- One of a row of eight that hang across the front of a flail mower: grass pushes them in, stones can't get out. 2,400 a year.
- Datum: a 12 mm rod on which they swing, 138 mm above ground at the lowest cut.
- Lugs carry the rod every 128.2 mm and are 4.8 mm thick. They reach 14 mm below its axis.
- The hood's front edge ends 13 mm above the rod's axis.
- A skirt of 5 mm rubber hangs across the mower 111 mm ahead of the rod (at the lowest cut), from 185 down to 12 mm above ground.
- Rotor axis: 282 mm behind the rod and 32 mm above. Its blades sweep a radius of 151 mm, 19 mm above ground at the lowest.
- Stones strike at up to 45 m/s. Wet grass, mud.

The flap has to hang down nearly to the blades' lowest point, yet never reach them. Its leaf ends 116 mm below the rod, 22 mm above ground. Pushed back until it points at the rotor, it still clears the blades: 284 − 151 − 116 = 17 mm, less about 1 mm of play in the hinge.

I cut it from 3 mm DC01, which curls without cracking, and roll its top edge round the rod in two curls, 20 mm wide, one at each end. The hinge then needs no weld and no second piece. The curls have 0.5 mm of play round the rod, so dirt and paint don't jam them. Their outside radius of 9.5 mm passes 3.5 mm under the hood's edge.

Free to swing forward, a leaf would be flung open by a stone, which would get past, only slowed. So between the curls the sheet runs on straight, as a tongue 78 mm wide that slopes up in front of the hood. The hood's front face stands 2 mm ahead of the rod's axis, and the tongue passes 0.7 mm below its edge. When the leaf swings forward, the tongue rises against that edge and stops it after 5°, or about 11° with all the play taken up. When grass pushes the leaf in, the tongue drops clear.

The tongue sets the thickness. A 20 g stone that hits the leaf near its lower edge at 45 m/s, and doesn't bounce, leaves about 2.7 J in the swing. The tongue yields at about 36 N m, so it bends by 2.7 / 36 = 0.075 rad, or 4°. In 1.9 mm sheet it would be 4.1 / 14 = 0.29 rad, or 17°. A 50 g stone still bends it by some 23°, and a flap bent like that has to be replaced.

The lugs leave 123.4 mm between them. At 122 mm wide, a flap between two lugs has 0.7 mm on each side, too little for a stone, but only as far down as the lugs reach. Below them, neighbouring leaves hang 128.2 − 122 = 6.2 mm apart, or 7.6 mm if both slide away, and small stones slip through. Each flap weighs about 0.4 kg and falls back by itself. They are tumbled to take the sharp edges off, then coated.

The flaps alone still don't keep every stone in: small ones slip between the leaves or under them, and a big one can bend a tongue. The rubber skirt ahead has to catch what comes through: the mower must never run without it, and a thrown-object test with flaps and skirt in place must show that they hold before any mower is sold.

The part in FreeCAD (millimetres):

```python
"""Flap."""

import math

import FreeCAD as App
import Part
from FreeCAD import Vector

SHEET = 3.04  # 11 gauge
FLAP_ROD_D = 12
FLAP_W = 122
FLAP_DROP = 116  # down to the cut; pushed right back, it stays 15 clear of the blades
FLAP_CURL = FLAP_ROD_D / 2 + 0.5
STOP_W = 78  # tongue that keeps the leaf from swinging forward
STOP_L = 16
STOP_RISE = 30  # degrees; it passes 0.7 below the hood's front edge
STOP_SLIT = 2  # between tongue and curls

x = -FLAP_W / 2
outer = FLAP_CURL + SHEET
c = math.sqrt(0.5)
profile = Part.Wire([
    Part.Arc(Vector(x, 0, -outer), Vector(x, outer * c, outer * c), Vector(x, -outer, 0)).toShape(),
    Part.LineSegment(Vector(x, -outer, 0), Vector(x, -outer, -FLAP_DROP)).toShape(),
    Part.LineSegment(Vector(x, -outer, -FLAP_DROP), Vector(x, -FLAP_CURL, -FLAP_DROP)).toShape(),
    Part.LineSegment(Vector(x, -FLAP_CURL, -FLAP_DROP), Vector(x, -FLAP_CURL, 0)).toShape(),
    Part.Arc(Vector(x, -FLAP_CURL, 0), Vector(x, FLAP_CURL * c, FLAP_CURL * c), Vector(x, 0, -FLAP_CURL)).toShape(),
    Part.LineSegment(Vector(x, 0, -FLAP_CURL), Vector(x, 0, -outer)).toShape(),
])
flap = Part.Face(profile).extrude(Vector(FLAP_W, 0, 0))

# only the ends are curled right round the rod
gap_w = STOP_W + 2 * STOP_SLIT
gap = Part.makeBox(gap_w, FLAP_ROD_D, 2 * FLAP_ROD_D, Vector(-gap_w / 2, 0, -FLAP_ROD_D))
flap = flap.cut(gap)
flap = flap.cut(gap.rotated(Vector(0, 0, 0), Vector(1, 0, 0), STOP_RISE))

# between them the sheet runs on straight, to stop against the hood
tongue = Part.makeBox(STOP_W, STOP_L, SHEET, Vector(-STOP_W / 2, 0, FLAP_CURL))
flap = flap.fuse(tongue.rotated(Vector(0, 0, 0), Vector(1, 0, 0), STOP_RISE)).removeSplitter()

result = flap
Part.show(result)
```
